A light aluminium frame behind a soil-survey platform folds up through 38 degrees for travel, on two hinges in one line. At each hinge a fixed steel pin of 12 mm, turned to 11.96 mm, passes through an aluminium upright, a 40 mm square tube with 3 mm walls, which stands between two stainless straps 41 mm apart. Provide the bearing between pin and upright; the tube's cross hole can be up to 22 mm. If an actuator stalls, the pin presses with 2.6 kN. The hinge moves a few times a day, in dust and rain, without lubrication. Two bearings a year cover the need.

The pin would cut into two 3 mm aluminium walls, so one bush runs right through the tube and keeps the pin off both. Only the walls back it, so it carries the pin there and hardly at all in between. Counted over the walls' thickness alone, the pressure on the pin is 2.6 kN / (12 x 2 x 3 mm) = 36 MPa. On the tube's two walls it is 24 MPa. Acetal yields at about 65 MPa, so it can take both for the moment of a stall.

Acetal needs no grease and doesn't corrode between steel and aluminium. The bush is turned from bar, with a bore of 12.1 mm. Its outside is 18.08 mm for an 18 mm hole, so it presses in and stays put. That closes the bore by about 0.08 mm in the walls, to 12.02 mm, and leaves 0.06 mm of play on the pin.

At 40.6 mm long it stands 0.3 mm out of the tube on each side. It then touches the straps before the aluminium does, and 0.4 mm of side play remains. The outer edges have a 0.6 mm chamfer, so that pressing in doesn't shave them.

CAD program (build123d, mm):

```python
"""Hinge bush."""

from functools import cache
from math import hypot
from build123d import *

POST = (40, 40, 3, 3)
PIN_D = 12


def outline(points, plane=Plane.XY):
    """A closed sketch through (x, y) or (x, y, corner radius)."""
    with BuildSketch(plane) as sketch:
        turn = sum(a[0] * b[1] - b[0] * a[1] for a, b in zip(points, [*points[1:], points[0]]))
        Polygon(*[p[:2] for p in points][::1 if turn > 0 else -1], align=None)
        for radius in sorted({p[2] for p in points if len(p) > 2 and p[2]}):
            corners = [p for p in points if p[2:] == (radius,)]
            fillet([v for v in sketch.vertices() if any(hypot(v.X - p[0], v.Y - p[1]) < 1e-4 for p in corners)], radius)
    return sketch.sketch


def oblong(x0, x1, y0, y1, r=0):
    return [(x0, y0, r), (x1, y0, r), (x1, y1, r), (x0, y1, r)]


def turned(profile, mode=Mode.ADD):
    """A profile of (radius, z), revolved about z."""
    revolve(outline(profile, Plane.XZ), Axis.Z, mode=mode)


def sleeve(inner, outer, z0, z1, edge=0):
    a, b = inner / 2, outer / 2
    turned([(a, z0), (b - edge, z0), (b, z0 + edge), (b, z1 - edge), (b - edge, z1), (a, z1)] if edge else oblong(a, b, z0, z1))


@cache
def make_hinge_bush():
    # Bearing of the hinge
    with BuildPart() as p:
        sleeve(PIN_D + 0.1, 18.08, -POST[0] / 2 - 0.3, POST[0] / 2 + 0.3, 0.6)
    return p.part


result = make_hinge_bush()
```
